The inner half of a toy robot's right thigh closes on an outer half at the leg's middle plane, whose two screw bosses stand 14 mm behind and 38 mm above the knee axis, and 3 mm ahead and 30 mm above it. It turns on the shin's 8.4 mm knee journal and, 7 mm behind and 58 mm above that, on a 10.5 mm boss fixed to the torso, whose side ends 16 mm inboard of the middle plane; a link's eye, 9 mm across and 7 mm thick, bored 4.85 mm and 3 mm deep, pivots 10 mm ahead of the knee and 65 mm above it with its inboard face 12.7 mm from the middle plane. The shin offers a stop for the straight knee 12 to 17 mm behind the axis and 14 mm above it, a motor lead whose plug needs an opening of 5.4 × 4 mm must pass near the hip, a stalled fold loads the knee with about 110 N, and 60,000 are needed yearly. The shin's 24 mm knuckle and its stop begin 9.3 mm from the middle plane; a 3 mm link runs in that plane from 14 mm behind and 9.5 mm above the knee axis up to the hip, and the knee guard's 3 mm peg enters the seam from the front, 2 mm below that axis.

The torso's side leaves 16 mm, so the shell is 15.5 mm deep, in ABS with 2 mm walls. At this volume it is injection moulded, drawn sideways.

The knee bore is 8.55 mm and sits 0.08 mm low on its journal, so the joint is already seated when the robot stands. The hip hole is 10.8 mm and turns on the boss fixed to the torso.

For the link's eye I sink a pocket that leaves about 2.3 mm of wall, and raise a 4.6 mm stud from it. The stud is piloted for a screw, which holds the link on with a washer.

A pad 1.5 mm high behind the knee lands on the shin's stop. A window of 5.4 × 4 mm close to the hip lets the plug through and keeps the lead near the axis, where it flexes least. Two wells take the heads of the screws that close the thigh.

CAD program (FreeCAD, mm):

```python
"""Right thigh inner.

x runs from the leg's middle plane toward the torso, y to the robot's back and z up; the knee axis lies at y = -5, z = 110.
The left piece is drawn first, on the side of negative x, and mirrored.
"""

import math
import FreeCAD as App
import Part
from FreeCAD import Vector

WALL = 2
DRAFT = 1  # degrees, on walls
PIN_DRAFT = 0.6  # degrees, on bosses and in bores
GAP = 0.3  # between mouldings that pass each other
PEG_HOLE = 3.1
PILOT_D, PILOT_DRAFT, CLEAR_D, WELL_D = 2.08, 0.55, 2.8, 5.4  # a 2.6 mm tapping screw's pilot, the pilot's draft in degrees, clearance hole and head well
BOSS_D, WELL_BOSS_D, SCREW_SEAT = 5.2, 8.2, 3
STUD_D = 4.6
STUD_LENGTH = 3.3
LEG_X = 42
KNEE = (-5, 110)
HIP = (2, 168)
WAIST_PIN = (-15, 175)
JOURNAL_BORE = 8.55  # ankle and knee run on the shin's screw bosses
SEATED = 0.08  # a bore of the leg lies so far off its pin's axis, toward where weight and spring press it
LINK_T = 3
KNEE_STOP = (7, 12, 124)
STOP_W = 3
PLUG_WINDOW = (5.4, 4)
KNUCKLE_D = 24
KNEE_NOTCH = [(17, 9.3), (21.5, 8), (27.5, 4.2), (31.8, 3.9)]  # (radius, half width) that the knee guard sweeps
TONGUE, TONGUE_HALF = [(-15, 99, 3), (6.3, 98.7, 11), (6.3, 114, 6), (2, 123, 2), (2, 132), (-15, 132)], 9
THIGH = [(-13.5, 124, 2), (-13.5, 180.7, 11), (17, 180.7, 14), (14, 124.5, 3)]
THIGH_HALF = 15.5
THIGH_MUSCLE = [(112, -12.5, -1, -6, 6, 2.6, 0), (119, -14.6, 0, -8.6, 8.6, 2.6, 0), (127, -18, 1, -12.3, 12.3, 2.6, 0),
                (140, -20.5, 2, -14, 14, 2.6, 0), (150, -21, 2, -14.3, 14.3, 2.6, 0), (169, -21, 2, -14.3, 14.3, 2.6, 0)]
THIGH_SCREWS, THIGH_WIRE = [(9, 148), (-8, 140)], (11.6, 165)
KNEE_GUARD_PEG_Z = 108
CRANK_D = 10.6
WAIST_LINK_PLAN = [(-9, 29.3), (-2, 34), (10, 44.5)]


def lean(depth, degrees=DRAFT):
    """How far a drafted wall leans over that depth."""
    return abs(depth) * math.tan(math.radians(degrees))


def polar(at, radius, degrees):
    return at[0] + radius * math.cos(math.radians(degrees)), at[1] + radius * math.sin(math.radians(degrees))


def oblong(a0, a1, b0, b1, r=0):
    return [(a0, b0, r), (a1, b0, r), (a1, b1, r), (a0, b1, r)]


def strip(line, width):
    """The outline of a band along a line of points."""
    ways = [(Vector(*b) - Vector(*a)).normalize() for a, b in zip(line, line[1:])]
    mitres = [(u + v) * (width / 2 / (1 + u.dot(v))) for u, v in zip([ways[0], *ways], [*ways, ways[-1]])]
    return [(p[0] - s * m.y, p[1] + s * m.x) for s in (1, -1) for p, m in list(zip(line, mitres))[::s]]


def corners(outline, inset):
    """Each corner of an outline of (a, b[, radius]) that is moved in by inset: its arc's start, middle, end and centre."""
    points = [Vector(p[0], p[1], 0) for p in outline]
    hand = math.copysign(1, sum(a.cross(b).z for a, b in zip(points, points[1:] + points[:1])))
    out = []
    for k, p in enumerate(points):
        u, v = (p - points[k - 1]).normalize(), (points[(k + 1) % len(points)] - p).normalize()
        mitre = Vector(-(u + v).y, (u + v).x, 0) * (1 / (1 + u.dot(v)))
        p, turn = p + mitre * (hand * inset), math.copysign(1, u.cross(v).z)
        if len(outline[k]) < 3 or not outline[k][2]:
            out.append((p, p, p, None))
            continue
        r = max(outline[k][2] - inset * hand * turn, 0.2)
        reach, centre = r * abs(u.cross(v).z) / (1 + u.dot(v)), p + mitre * (turn * r)
        out.append((p - u * reach, centre + (p - centre).normalize() * r, p + v * reach, centre))
    return out


def ring(outline, h, inset=0.0):
    """The outline, of (y, z[, radius]), as a wire across x."""
    arcs, edges = corners(outline, inset), []
    for arc, onward in zip(arcs, arcs[1:] + arcs[:1]):
        start, middle, end, then = [Vector(h, p.x, p.y) for p in (*arc[:3], onward[0])]
        if arc[3] is not None:
            edges.append(Part.Arc(start, middle, end).toShape())
        edges.append(Part.LineSegment(end, then).toShape())
    return Part.Wire(edges)


def stack(outline, *levels):
    """A solid along x through levels (h, inset) of one outline."""
    faces = [Part.Face(ring(outline, *levels[k])) for k in (0, -1)]
    for steps in zip(levels, levels[1:]):
        rings = [(h, corners(outline, inset)) for h, inset in steps]

        def at(corner, part):
            spots = [(h, r[corner % len(outline)][part]) for h, r in rings]
            return [Vector(h, p.x, p.y) for h, p in spots]

        for k in range(len(outline)):
            start, middle, end, onward = at(k, 0), at(k, 1), at(k, 2), at(k + 1, 0)
            faces.append(Part.Face(Part.makePolygon([end[0], end[1], onward[1], onward[0], end[0]])))
            if rings[0][1][k][3] is None:
                continue
            centre = at(k, 3)
            if (centre[1] - centre[0]).cross(Vector(1, 0, 0)).Length > 1e-6:
                low, high = [Part.Arc(start[i], middle[i], end[i]).toShape() for i in (0, 1)]
                faces.append(Part.makeRuledSurface(low, high))
                continue
            u, v = start[0] - centre[0], end[0] - centre[0]
            side = Part.LineSegment(start[0], start[1]).toShape()
            faces.append(side.revolve(centre[0], u.cross(v), math.degrees(u.getAngle(v))))
    return Part.Solid(Part.Shell(faces))


def slab(outline, root, tip, inset=0.0, draft=DRAFT, bevel=0.0):
    """A drafted extrusion along x that narrows from root to tip, with a bevelled edge there."""
    way = math.copysign(1, tip - root)
    top = inset + lean(abs(tip - root) - bevel, draft)
    levels = [(root, inset), (tip - way * bevel, top)]
    if bevel:
        levels.append((tip, top + bevel))
    return stack(outline, *levels)


def prism(outline, h0, h1):
    return Part.Face(ring(outline, h0)).extrude(Vector(h1 - h0, 0, 0))


def post(at, d, root, tip, draft=PIN_DRAFT):
    """A boss or core pin along x that is d across at its tip and grows toward its root."""
    return Part.makeCone(d / 2 + lean(tip - root, draft), d / 2, abs(tip - root), Vector(root, at[0], at[1]), Vector(tip - root, 0, 0))


def rod(at, d, h0, h1):
    return Part.makeCylinder(d / 2, abs(h1 - h0), Vector(h0, at[0], at[1]), Vector(h1 - h0, 0, 0))


def pilot_hole(at, mouth, end):
    """A tapered hole for a tapping screw."""
    return post(at, PILOT_D - 2 * lean(end - mouth, PILOT_DRAFT), mouth, end, PILOT_DRAFT)


def well(at, seam, wall):
    """Boss and holes for a screw's head in a half shell, from its outer face at wall to the seam; the other half's boss enters it."""
    s = math.copysign(1, wall - seam)
    seat = seam + s * SCREW_SEAT
    holes = [post(at, WELL_D, wall + 3 * s, seat), rod(at, CLEAR_D, seam, seat), rod(at, BOSS_D + 0.2, seam, seam + s)]
    return post(at, WELL_BOSS_D, wall - s, seam), holes


def spline(points, first, last):
    """The cubic spline that passes the points at parameters 0, 1, 2 and so on, with the derivatives first and last at its ends."""
    count = len(points) - 1
    sweep = [(points[0] + first * (1 / 3), 0)]
    for i in range(1, count):
        a, b, c = (3, 7, 2) if i == 1 else (2, 7, 3) if i == count - 1 else (1, 4, 1)
        g, h = sweep[-1]
        pivot = b - a * h
        sweep.append(((points[i] * (a + b + c) - g * a) * (1 / pivot), c / pivot))
    poles = [points[-1], points[-1] - last * (1 / 3)]
    for g, h in reversed(sweep):
        poles.append(g - poles[-1] * h)
    poles.append(points[0])
    curve = Part.BSplineCurve()
    curve.buildFromPolesMultsKnots(poles[::-1], [4] + [1] * (count - 1) + [4], [float(k) for k in range(count + 1)], False, 3)
    return curve


def section(x, y0, y1, z1, n, mid, slope):
    """Half an outline across X at x: y0 to y1 wide at height mid, reaching z1. n: 2 an ellipse, 3 full."""
    y, half, high = (y0 + y1) / 2, (y1 - y0) / 2, z1 - mid
    slant = min(slope * abs(high), 0.6 * half)
    fine = []
    for k in range(201):
        t = k * math.pi / 200
        r = abs(math.sin(t)) ** (2 / n) if 0 < k < 200 else 0
        fine.append(Vector(x, y + (half - slant * r) * math.copysign(abs(math.cos(t)) ** (2 / n), math.cos(t)), mid + high * r))
    run = [0]
    for a, b in zip(fine, fine[1:]):
        run.append(run[-1] + (b - a).Length)
    points, i = [fine[0]], 0
    for k in range(1, 12):
        s = run[-1] * k / 12
        while run[i + 1] <= s:
            i += 1
        points.append(fine[i] + (fine[i + 1] - fine[i]) * ((s - run[i]) / (run[i + 1] - run[i])))
    points.append(fine[-1])
    ways = [Vector(0, -slant, way * high).normalize() * (run[-1] / 12) for way in (1, -1)]
    return Part.Wire([spline(points, *ways).toShape(), Part.LineSegment(points[-1], points[0]).toShape()])


def even(rows, count=18):
    """Rows at even steps, on curves that pass through the given ones and never overshoot them."""
    steps = [math.hypot(b[0] - a[0], max(abs(v - u) for u, v in zip(a[1:5], b[1:5]))) for a, b in zip(rows, rows[1:])]
    rates = [[(v - u) / h for u, v in zip(a, b)] for a, b, h in zip(rows, rows[1:], steps)]
    slopes = [rates[0], *([2 * p * q / (p + q) if p * q > 0 else 0 for p, q in zip(a, b)] for a, b in zip(rates, rates[1:])), rates[-1]]
    out = []
    for i in range(count):
        s, k = i * sum(steps) / (count - 1), 0
        while k < len(steps) - 1 and s > steps[k]:
            s, k = s - steps[k], k + 1
        t, h = s / steps[k], steps[k]
        out.append([(1 + 2 * t) * (1 - t) ** 2 * a + t * (1 - t) ** 2 * h * p + t * t * (3 - 2 * t) * b + t * t * (t - 1) * h * q
                    for a, b, p, q in zip(rows[k], rows[k + 1], slopes[k], slopes[k + 1])])
    return out


def sculpted(rows, dome, inset=0.0, past=0.0):
    """Half a smooth body along X through rows (x, y0, y1, z0, z1, n, mid), domed over that depth at its last row; its flat face lies past beyond mid."""
    def rate(k, i):
        before, after = rows[max(k - 1, 0)], rows[min(k + 1, len(rows) - 1)]
        return (after[i] - before[i]) / (after[0] - before[0])

    *shank, (x, y0, y1, z0, z1, n, mid) = [(r[0], *(r[i] + inset * math.hypot(1, rate(k, i)) * (1 if i % 2 else -1) for i in range(1, 5)), *r[5:])
                                           for k, r in enumerate(rows)]
    y = (y0 + y1) / 2
    cap = [(x - dome + (dome - inset) * math.sqrt(1 - f * f), y + (y0 - y) * f, y + (y1 - y) * f, mid + (z0 - mid) * f, mid + (z1 - mid) * f, n, mid)
           for f in (1, 0.99, 0.97, 0.93, 0.87, 0.8, 0.7, 0.6, 0.5, 0.4, 0.3, 0.2, 0.12)]
    wires = [section(r[0], r[1], r[2], r[4], r[5], r[6] - past, lean(1, 2)) for r in even([*shank, *cap])]
    return Part.makeLoft(wires, True, False, False, 8)


def knee_stop():
    """The pad under the thigh, which meets that on the shin's ear when the knee is straight."""
    (y0, y1, z), edge, slot = KNEE_STOP, KNEE_NOTCH[0][1], LINK_T / 2 + GAP
    return slab(oblong(y0, y1, z + 0.01, z + 1.5), -slot, -edge - STOP_W, -lean(edge - slot, PIN_DRAFT), PIN_DRAFT)


def thigh_body(inset=0.0):
    muscle = sculpted(THIGH_MUSCLE, 13, inset, 1 if inset else 0)
    muscle = muscle.rotated(Vector(0, 0, 0), Vector(0, 1, 0), -90)  # upright, bulging to negative x
    tongue = slab(TONGUE, 0, inset - TONGUE_HALF, inset)
    return [slab(THIGH, 0, inset - THIGH_HALF, inset, bevel=1.5 - 0.6 * inset), tongue, muscle]


def make_left_thigh_inner():
    body = thigh_body()
    thigh = body[0].fuse(body[1:])
    (y, z), half = THIGH_SCREWS[0], WELL_BOSS_D / 2 + 0.1
    rear_boss = slab([(y - half, z - half, half - 0.3), (y + 9, z - half), (y + 9, z + half), (y - half, z + half, half - 0.3)],
                     -22, 0, -lean(22, PIN_DRAFT), PIN_DRAFT)
    thigh = thigh.cut([room.cut(rear_boss) for room in thigh_body(WALL)])
    thigh = thigh.cut([post(KNEE, KNUCKLE_D + 0.6, -30, -TONGUE_HALF), rod(polar(KNEE, SEATED, -90), JOURNAL_BORE, 0, -12)])
    thigh = thigh.cut([slab(oblong(1, 13, 109.5, 131), 0, -(LINK_T / 2 + GAP)), prism(oblong(-4, -0.5, 96, 103), 0, -2.2)])  # thigh link and leads
    for at in THIGH_SCREWS:
        boss, holes = well(at, 0, -THIGH_HALF)
        thigh = thigh.fuse(boss).cut(holes)

    wall, eye = -THIGH_HALF + WALL, WAIST_LINK_PLAN[0][1] - LEG_X
    thigh = thigh.cut(slab([(-24, 167.5), (-9, 169), (3, 177), (3, 190), (-24, 190)], 0, wall + 0.3))  # pocket for the waist link
    thigh = thigh.fuse([prism(strip([WAIST_PIN, polar(WAIST_PIN, 8, -22)], 8.4), -THIGH_HALF, wall + 0.3),
                        rod(WAIST_PIN, 8.4, -THIGH_HALF, wall + 0.3)])
    thigh = thigh.fuse([rod(WAIST_PIN, STUD_D, wall, eye + STUD_LENGTH), knee_stop()])
    (y, z), (long, wide) = THIGH_WIRE, PLUG_WINDOW
    thigh = thigh.cut([pilot_hole(WAIST_PIN, eye + STUD_LENGTH, -THIGH_HALF), rod(HIP, CRANK_D + 0.2, -20, wall + 1),
                       prism(oblong(y - wide / 2, y + wide / 2, z - long / 2, z + long / 2, 1), -20, wall + 1)])
    thigh = thigh.cut(Part.makeCylinder(PEG_HOLE / 2, 6, Vector(0, -17, KNEE_GUARD_PEG_Z), Vector(0, 1, 0)))
    return thigh.removeSplitter()


def make_right_thigh_inner():
    return make_left_thigh_inner().mirror(Vector(0, 0, 0), Vector(1, 0, 0))


result = make_right_thigh_inner()
Part.show(result)
```
